Between the foot block of a swinging leg and the bush beside it, this piece passes on the leg's side thrust, up to 1,900 N for a moment. Measured from the block's side face, the bush's PTFE-lined flange begins at 10.5 mm; its flat runs from 23 to 30 mm diameter, and a 19.96 mm shaft passes through the middle. The leg turns a few degrees against the flange and has to stay free, indoors and without grease, with no more than a few tenths of side play. Production takes 360 a year.

A length of 10.4 mm fills the gap and leaves 0.1 mm of play, enough for the leg to turn freely and little enough to feel tight.

The outside is 28 mm, which stays within the 30 mm flange. With its edges broken by 0.3 mm, the ring bears on the flat between 23 and 27.4 mm: 1,900 N / 174 mm² = 11 MPa, far below the 250 MPa that such a lining stands at rest. The bore of 20.2 mm slips over the shaft without locating on it.

C45 turned from thick tube saves drilling out the middle and gives the lining a steel face to run on. The broken edges keep it from cutting into the PTFE. It is blackened against rust.

CAD program (CadQuery, mm):

```python
"""Hinge spacer."""

import cadquery as cq

EDGE_BREAK = 0.3
PILLOW_X = 66.5
INSERT_W = 17
HINGE_FLANGE_T = 1.5
HINGE_END_PLAY = 0.1
TRUNNION_W = 92
HINGE_SPACER_D, HINGE_SPACER_BORE = 28, 20.2
HINGE_SPACER_L = PILLOW_X - INSERT_W / 2 - HINGE_FLANGE_T - HINGE_END_PLAY - TRUNNION_W / 2


def ring(outside, bore, length, edge=EDGE_BREAK):
    """A ring with all four edges broken."""
    return (
        cq.Workplane("XY")
        .circle(outside / 2)
        .circle(bore / 2)
        .extrude(length)
        .faces("<Z or >Z")
        .edges()
        .chamfer(edge)
    )


spacer = ring(HINGE_SPACER_D, HINGE_SPACER_BORE, HINGE_SPACER_L)

result = spacer
```
